- Left wall of a sweeper's roller head, which rises and sinks as a whole. It holds the roller's driven end and its motor.
- Datum: roller axis; y to the rear, z up.
- Bearing housing: 43 mm spigot on the axis, four M4 on a 53 mm circle.
- Motor: axis 158 up, 50 mm pilot, four M5 on a 70 mm circle. It drives by a toothed belt of fixed length, which has to be tensioned here; belt pull about 185 N at peak.
- Two M6 link pivots at y −44, z 79.5 and 169.5.
- Welded to it: a 2 mm roof, top at z 124.5, and a 2 mm rear wall at y 67 to 69.
- Belt guard: three M3 screws. Rubber skirt: clamped along the lower edge.
- The floor is 55.5 below the axis, and 47.5 when the head is fully down.
- Dust and grit; 2,000 a year.

One flat plate can hold bearing, motor and links in true relation, since the laser cuts all their seats in one go. I use 3 mm S235.

The housing's spigot sits in a 43.2 mm hole. For the motor, the pilot hole and the four screw holes are all 3 mm taller than wide, so the motor slides along the line of centres and tensions the belt without an idler. The pilot still guides it sideways.

The link pivots get 8 mm holes for M6 weld nuts, as 3 mm is too thin to thread for a moving joint. The belt guard's M3 screws carry almost nothing and are tapped into the sheet. Slots take two tabs of the roof; a notch open to the rear takes the rear wall's tab, so the head locates itself for welding.

The lower edge lies 35.5 mm below the axis, which leaves 12 mm to the floor when the head is fully down. The skirt covers the rest.

The part in CadQuery (millimetres):

```python
"""Drive side. The roller axis, the brief's datum, lies at y 26, z 55.5 here; y points to the rear, z up, and x outward from the inner face."""

import math
import cadquery as cq

SIDES = (1, -1)  # to the rear, to the front


def sin(degrees):
    return math.sin(math.radians(degrees))


def cos(degrees):
    return math.cos(math.radians(degrees))


def ring_of(diameter, count, start=0, at=(0, 0)):
    return [(at[0] + diameter / 2 * cos(start + 360 * k / count), at[1] + diameter / 2 * sin(start + 360 * k / count)) for k in range(count)]


PLATE = 3
SHEET = 2
NUT_HOLE = {4: 6, 5: 7, 6: 8, 8: 10.5}  # the sheet's hole, which centres the nut by its collar
TAB_PLAY = 0.2
ROLLER_Y = 26
ROLLER_R = 55
ROLLER_Z = ROLLER_R + 0.5
TUNNEL_BACK = 93
TUNNEL, TUNNEL_TABS, BACK_TAB = [(TUNNEL_BACK, 180), (-16, 180), (-49, 147), (-49, 26)], [(-6, 14), (60, 80)], (50, 80)
SIDE_CLAMP = (30, 18)
DRIVE_CLAMPS = [(-24, 27), (75, 27)]
ROLLER_SIDE = [(-43, 20, 3), (98, 20, 5), (98, 184), (60, 250, 10), (-8, 250, 6), (-36, 232, 8), (-52, 176), (-52, 31, 5)]
BELT_CENTRES = 158
ROLLER_MOTOR_Z, BELT_SETTING = ROLLER_Z + BELT_CENTRES, 3  # the motor slides in slots to tension the belt
ROLLER_HOUSING_SCREWS, ROLLER_MOTOR_SCREWS = ring_of(53, 4, 45, (ROLLER_Y, ROLLER_Z)), ring_of(70, 4, 45, (ROLLER_Y, ROLLER_MOTOR_Z))
BELT_GUARD_TABS = [(-16, 40), (68, 40), (68, 130)]
LINK_PINS = [(-18, 135), (-18, 225)]


def slot(u0, u1, v0, v1):
    """The cutter of the slot for a tab of this outline."""
    return (
        cq.Workplane("YZ")
        .center((u0 + u1) / 2, (v0 + v1) / 2)
        .rect(u1 - u0 + TAB_PLAY, v1 - v0 + TAB_PLAY)
        .extrude(PLATE)
    )


def clamp_screws(clamps, bar=SIDE_CLAMP):
    return [(u + side * bar[1] / 2, v) for u, v in clamps for side in SIDES]


holes = {NUT_HOLE[6]: LINK_PINS, 3: BELT_GUARD_TABS, 4.5: ROLLER_HOUSING_SCREWS + clamp_screws(DRIVE_CLAMPS), 43.2: [(ROLLER_Y, ROLLER_Z)]}
long_holes = {5.5: ROLLER_MOTOR_SCREWS, 50.3: [(ROLLER_Y, ROLLER_MOTOR_Z)]}

side = cq.Workplane("YZ").polyline([corner[:2] for corner in ROLLER_SIDE]).close().extrude(PLATE)
for y, z, *radius in ROLLER_SIDE:
    if radius:
        side = side.edges(cq.selectors.NearestToPointSelector((PLATE / 2, y, z))).fillet(radius[0])

for diameter, spots in holes.items():
    side = side.cut(cq.Workplane("YZ").pushPoints(spots).circle(diameter / 2).extrude(PLATE))

roof = TUNNEL[0][1]
for tab in TUNNEL_TABS:
    side = side.cut(slot(*tab, roof - SHEET, roof))
side = side.cut(slot(TUNNEL_BACK, TUNNEL_BACK + 10, *BACK_TAB))

for width, spots in long_holes.items():
    long_hole = (
        cq.Sketch()
        .push(spots)
        .rect(width, width + BELT_SETTING)
        .reset()
        .vertices()
        .fillet(width / 2 - 0.01)
        .reset()
    )
    side = side.cut(cq.Workplane("YZ").placeSketch(long_hole).extrude(PLATE))

result = side
```
